- Takes coolant through a chiller's outer sheet: hose inside, screwed fitting outside. Three per chiller, so 6,000 a year.
- Datum: the inner face of the sheet, which is 3 mm thick with its stainless steel backing plate and has a 21.5 mm hole.
- Outside, at the thickest place: a 4 mm plastic plate, a 2 mm washer and a 5 mm lock nut, so the stack ends 14 mm out.
- Beyond that, a fitting with a G1/2 female thread 10 mm deep. A flat seal at its bottom, 9 mm bore and 20.96 outside, bears on the nipple's end.
- Inside: silicone hose, 10 mm bore, with a clip 9 mm wide.
- Tightening the fitting must not turn the nipple.
- Water or ethanol at -20 to +20 °C, 6 L/min, 0.9 bar.

- **Material and process:** 304 stainless resists the coolant and can be welded to the stainless backing plate, which stops it turning. It is turned from 27 mm hexagon bar.
- **Flange:** 6 mm of the hexagon is left as the flange. It overlaps the 21.5 mm hole by 2.75 mm at its flats, enough for a seat and a weld.
- **Outer end:** 29 mm long with a G1/2 thread. Less the 14 mm stack and 10 mm in the fitting, 5 mm stays free, so the fitting tightens on its seal and not on the lock nut.
- **End face:** a 1.5 mm chamfer leaves a flat about 18 mm across for the seal.
- **Inner end:** a 22 mm barb with one 12 mm bead, which stretches the 10 mm hose. Behind it the stem is 10.5 mm, where the clip sits.
- **Bore:** 8 mm; 6 L/min runs at 2 m/s.

The part in CadQuery (millimetres):

```python
"""Nipple."""

import math

import cadquery as cq

G12 = 20.96
NIPPLE_L = 29
NIPPLE_HEX = 27
NIPPLE_FLANGE = 6
BARB_L = 22
BORE = 8


def turned(*profile):
    """A round body from its (radius, z) profile."""
    return cq.Workplane("XZ").polyline(profile).close().revolve(360, (0, 0), (0, 1))


def barb(tip, way):
    """Profile of a single-bead barb for hose of bore 10, from its tip; way is the sense of z toward its root."""
    return [(r, tip + way * s) for r, s in ((5, 0), (6, 4), (6, 5), (5.25, 7), (5.25, BARB_L))]


NIPPLE_TIP = -NIPPLE_FLANGE - BARB_L
NIPPLE = [*barb(NIPPLE_TIP, 1), (NIPPLE_HEX, -NIPPLE_FLANGE), (NIPPLE_HEX, 0), (G12 / 2, 0), (G12 / 2, NIPPLE_L - 1.5), (G12 / 2 - 1.5, NIPPLE_L)]


def bored(outside, bore):
    return turned((bore / 2, outside[0][1]), *outside, (bore / 2, outside[-1][1]))


nipple = (
    cq.Workplane("XY")
    .workplane(offset=NIPPLE_TIP)
    .polygon(6, NIPPLE_HEX / math.cos(math.pi / 6))
    .extrude(NIPPLE_L - NIPPLE_TIP)
    .intersect(bored(NIPPLE, BORE))
)

result = nipple
```
